A repair stand grips a bicycle's seatpost between two jaws, and this one stays still on the clamp's arm. Distances run along the arm's axis from a plane across it. The arm's neck ends at 60 mm, is about 47 mm thick, and has eight grooves 2 mm deep and an 8 mm cross hole at 49 mm. A hinge block covers the neck's other half, is drawn on by two M6 screws at 49 mm, 34 mm above and below the axis, and bears on this jaw from 72 to 87 mm.

Posts of 27.2 to 34.9 mm and tubes to 50 mm stand across the axis at 147 mm, on a 3.5 mm rubber pad with four 5.4 mm pegs. An M8 screw at 104 mm pulls 1.8 kN, tilts about 2° and carries a 19 mm spring. The post presses with 700 N and adds 59 N m of twist. 20,000 a year.

The jaw has to be stiff, light and shaped on both sides, which suits a PA6-GF30 moulding with a smooth gripping face and ribs behind.

At its root a half shell fits the neck. Four keys in the grooves take their share of the 59 N m, and a 7.8 mm peg in the cross hole only stops the jaw from pulling off. Two ears take the M6 screws.

The blade is 58 mm tall and widens to 85 mm at the post, for a longer hold against tilting. A V, 44 mm wide and 11 mm deep, centres every size of post. The blade is 24 mm deep, with its back cut away toward the tip. The post can only push, and the 59 N m move its push toward the top or the bottom of the blade, so diagonal ribs join the straight ones against twist.

The screw passes through a dome of 12 mm radius, on which a conical washer can rock as the screw tilts. A 21 mm bore from the inside houses the spring.

CAD program (CadQuery, mm):

```python
"""Fixed jaw."""

from math import cos, radians, sqrt, tan
import cadquery as cq

WALL, RIB = 4, 3.5  # of the nylon mouldings
DRAFT, CORE_DRAFT = 1, 0.5
PIVOT_HOLE = 8.2
PLAY = 0.2
EAR_R = 7.5
NECK_R, NECK_L, SHELL_X = 24, 60, 31
SHELL_PEG = 8
SPLINES, SPLINE_W, SPLINE_H, SPLINE_FLANK = (-15.5, -8, 8, 15.5), 3.5, 2, 8
JAW_EAR_X, JAW_EAR_Z, JAW_EAR_Y, JAW_EAR_HOLE = 49, 34, 11, 6.4
JAW_PIN = (77, 22)
JAW_H, JAW_W, WING_X, JAW_TIP, JAW_IN, JAW_OUT = 58, 85, 118, 175, 12, 36
HEEL, KNUCKLE_Z = 10, 35
VEE_X, VEE_W, VEE_DEPTH = 147, 44, 11  # takes seatposts of 27.2 to 34.9 and tubes to 50
PAD_PEG = 5
RIB_PITCH, BRACE_T, BRACE_X = (JAW_H - 5) / 4, 2.5, 17
PAD_PEGS = [(VEE_X + x, k * RIB_PITCH) for x in (-11, 11) for k in (-1.5, 1.5)]
SCREW_X = 104
SPRING_FLOOR = 31.5
SPRING_BORE = 21
BALL_R, BALL_Y = 12, 29  # the dome that the jaw screw rocks on


def slope(depth, angle=CORE_DRAFT):
    return depth * tan(radians(angle))


def facing(y, way=1):
    """A workplane across y, with x as its first axis and its normal toward way * y."""
    return cq.Workplane(cq.Plane((0, y, 0), (1, 0, 0), (0, way, 0)))


def cone(r1, r2, height, at, way):
    return cq.Solid.makeCone(r1, r2, height, cq.Vector(*at), cq.Vector(*way))


def cored(at, way, d, depth):
    """A cored hole that is d across at its narrowest and widens along way."""
    return cone(d / 2, d / 2 + slope(depth), depth, at, way)


def both_sides(points):
    return [*points, *[(x, -y) for x, y in reversed(points)]]


def neck(x):
    return NECK_R - slope(x - 10)


def splines(depth):
    """Four keys along the neck on the side of +y; the ear screws draw their sloping flanks into its grooves."""
    length = NECK_L + 2 - SHELL_X
    core = cone(neck(0) - depth, neck(2 * NECK_L) - depth, 2 * NECK_L, (0, 0, 0), (1, 0, 0))

    def profile(grow):
        side = SPLINE_W / 2 + grow / cos(radians(SPLINE_FLANK))
        return both_sides([(y, side + slope(y, SPLINE_FLANK)) for y in (WALL + grow, -1.5 * WALL - grow)])

    return [
        cq.Workplane("YZ", origin=(SHELL_X, sqrt(NECK_R**2 - z**2), z))
        .polyline(profile(0)).close()
        .workplane(offset=length)
        .polyline(profile(slope(length))).close()
        .loft(ruled=True)
        .cut(core)
        for z in SPLINES
    ]


def neck_room():
    end = NECK_L + 0.1
    return (
        cq.Workplane("XY")
        .polyline([
            (-1, -2 * NECK_R),
            (end + slope(3 * NECK_R, DRAFT), -2 * NECK_R),
            (end - slope(NECK_R, DRAFT), 2 * NECK_R),
            (-1, 2 * NECK_R),
        ])
        .close()
        .extrude(2 * NECK_R, both=True)
        .intersect(cq.Workplane(obj=cone(neck(0), neck(NECK_L + 1), NECK_L + 1, (0, 0, 0), (1, 0, 0))))
    )


def jaw_mouth():
    """The room on the inner side of a blade."""
    channel = (
        facing(0)
        .pushPoints([(NECK_L + WALL, 0)])
        .rect(NECK_L, 2 * (KNUCKLE_Z - WALL), centered=(False, True))
        .extrude(JAW_IN, taper=DRAFT)
    )
    return (
        cq.Workplane("XY")
        .polyline([(SCREW_X, 0), (2 * JAW_TIP, 0), *vee(SCREW_X, 2 * JAW_TIP, JAW_IN)[::-1]])
        .close()
        .extrude(JAW_W, both=True)
        .union(channel)
    )


def ear_cores():
    slots = (
        cq.Sketch()
        .push([(JAW_EAR_X, z) for z in (-NECK_R - 3.7, NECK_R + 3.7)])
        .rect(9, 3)
        .reset()
        .vertices()
        .fillet(1)
    )
    return facing(0).placeSketch(slots).extrude(JAW_EAR_Y - RIB, taper=DRAFT)


def half_shell():
    """Half of the socket that grips the arm's neck, on the side of +y, with two ears, keys for the torque and a peg against pulling off."""
    shell = (
        facing(0)
        .pushPoints([(SHELL_X, 0)])
        .rect(NECK_L + WALL - 1 - SHELL_X, 4 * NECK_R, centered=(False, True))
        .extrude(JAW_OUT, taper=DRAFT)
        .intersect(cq.Workplane("YZ").circle(NECK_R + WALL).extrude(2 * NECK_L))
    )
    ears = (
        facing(0)
        .center(JAW_EAR_X, 0)
        .slot2D(2 * (JAW_EAR_Z + EAR_R), 2 * EAR_R, 90)
        .extrude(JAW_EAR_Y, taper=DRAFT)
    )
    ribs = (  # ribs tie the ears to the jaw
        facing(0)
        .pushPoints([(JAW_EAR_X, s * (KNUCKLE_Z - WALL / 2 - PLAY)) for s in (-1, 1)])
        .rect(NECK_L + 2 - JAW_EAR_X, WALL, centered=(False, True))
        .extrude(JAW_EAR_Y, taper=DRAFT)
    )
    room = neck_room()
    for key in splines(SPLINE_H - PLAY):
        room = room.cut(key)
    peg_r, peg_l = (SHELL_PEG - PLAY) / 2, WALL + 1.5
    peg = cone(peg_r, peg_r - slope(peg_l), peg_l, (JAW_EAR_X, NECK_R + 1, 0), (0, -1, 0))
    shell = (
        shell.union(ears)
        .union(ribs)
        .cut(room)
        .union(cq.Workplane(obj=peg))
        .cut(cored((JAW_EAR_X, NECK_R, 0), (0, 1, 0), SHELL_PEG / 2, 2 * WALL))
        .cut(ear_cores())
    )
    for z in (-JAW_EAR_Z, JAW_EAR_Z):
        shell = shell.cut(cored((JAW_EAR_X, 0, z), (0, 1, 0), JAW_EAR_HOLE, JAW_EAR_Y))
    return shell


def vee(start, end, y):
    """The jaw's face in plan, y from the middle, with its V groove."""
    return [(start, y), (VEE_X - VEE_W / 2, y), (VEE_X, y + VEE_DEPTH), (VEE_X + VEE_W / 2, y), (end, y)]


def blade_pockets(root):
    """The pockets between the ribs."""
    pockets = cq.Sketch()
    for a, b in ((root - RIB, SCREW_X), (SCREW_X, VEE_X), (VEE_X, JAW_TIP + RIB)):
        rows = [((a + b) / 2, k * RIB_PITCH) for k in (-1.5, -0.5, 0.5, 1.5)]
        pockets = pockets.push(rows).rect(b - a - RIB + 0.5, RIB_PITCH - RIB + PLAY).reset()
    for a, b in ((WING_X + RIB / 2, VEE_X), (VEE_X, JAW_TIP + RIB)):
        rows = [((a + b) / 2, k * (JAW_H + JAW_W - 5) / 4) for k in (-1, 1)]
        pockets = pockets.push(rows).rect(b - a - RIB + 0.5, (JAW_W - JAW_H) / 2 - 2.5).reset()
    for i in (-1, 1):  # a diamond of ribs stiffens the blade against twist
        for k in (-1, 1):
            pockets = (
                pockets.push([(SCREW_X + i * BRACE_X, k * RIB_PITCH)])
                .rect(2 * sqrt(2) * RIB_PITCH, BRACE_T, angle=-45 * i * k, mode="s")
                .reset()
            )
    pockets = pockets.vertices().fillet(0.8)
    floor = (
        cq.Workplane("XY")
        .polyline([*vee(0, 2 * JAW_TIP, JAW_IN + WALL)[::-1], (0, 0), (2 * JAW_TIP, 0)])
        .close()
        .extrude(JAW_W, both=True)
    )
    return facing(JAW_OUT, -1).placeSketch(pockets).extrude(JAW_OUT - JAW_IN, taper=CORE_DRAFT).cut(floor)


def jaw_blade(root):
    """A ribbed blade on the side of +y, from root to the tip, widened round the V groove."""
    outline = both_sides([(root, JAW_H / 2), (WING_X, JAW_H / 2), (WING_X, JAW_W / 2), (JAW_TIP, JAW_W / 2)])
    plate = cq.Sketch().polygon([*outline, outline[0]]).vertices("not <X").fillet(2)
    tip = (
        cq.Workplane("XY")
        .polyline([(VEE_X + 8, JAW_OUT), (JAW_TIP + 5, JAW_IN + WALL), (JAW_TIP + 5, JAW_OUT)])
        .close()
        .extrude(JAW_W, both=True)
    )
    blade = (
        facing(JAW_IN)
        .placeSketch(plate)
        .extrude(JAW_OUT - JAW_IN, taper=CORE_DRAFT)
        .cut(blade_pockets(root))
        .cut(jaw_mouth())
        .cut(tip)
    )
    for x, z in PAD_PEGS:
        blade = blade.cut(cored((x, JAW_IN, z), (0, 1, 0), PAD_PEG - 0.2, JAW_OUT))
    return blade


# a channel, whose flanges bear the hinge block's lugs and run out into the blade
channel = (
    facing(0)
    .polyline(both_sides([(NECK_L + 0.6, KNUCKLE_Z), (JAW_PIN[0] + HEEL, KNUCKLE_Z), (SCREW_X, JAW_H / 2 - 1)]))
    .close()
    .extrude(JAW_IN + RIB, taper=CORE_DRAFT)
)
end_wall = (
    facing(0)
    .pushPoints([(NECK_L + 0.6, 0)])
    .rect(RIB, JAW_H + 1, centered=(False, True))
    .extrude(JAW_OUT, taper=CORE_DRAFT)
)
boss_r, boss_h = SPRING_BORE / 2 + WALL, JAW_OUT - JAW_IN
boss = cone(boss_r, boss_r - slope(boss_h), boss_h, (SCREW_X, JAW_IN, 0), (0, 1, 0))
dome = (
    cq.Workplane("XY", origin=(SCREW_X, BALL_Y, 0))
    .sphere(BALL_R)
    .intersect(facing(JAW_OUT - 1).center(SCREW_X, 0).rect(3 * BALL_R, 3 * BALL_R).extrude(BALL_R))
)
pivot_hole = cone(
    PIVOT_HOLE / 2 + 0.05,
    PIVOT_HOLE / 2 + slope(BALL_R, 2 * DRAFT),
    BALL_R,
    (SCREW_X, SPRING_FLOOR, 0),
    (0, 1, 0),
)

result = (
    jaw_blade(NECK_L + 1)
    .union(channel)
    .union(end_wall)
    .cut(jaw_mouth())
    .union(half_shell())
    .union(cq.Workplane(obj=boss))
    .union(dome)
    .cut(cored((SCREW_X, SPRING_FLOOR, 0), (0, -1, 0), SPRING_BORE, SPRING_FLOOR))
    .cut(pivot_hole)
)
```
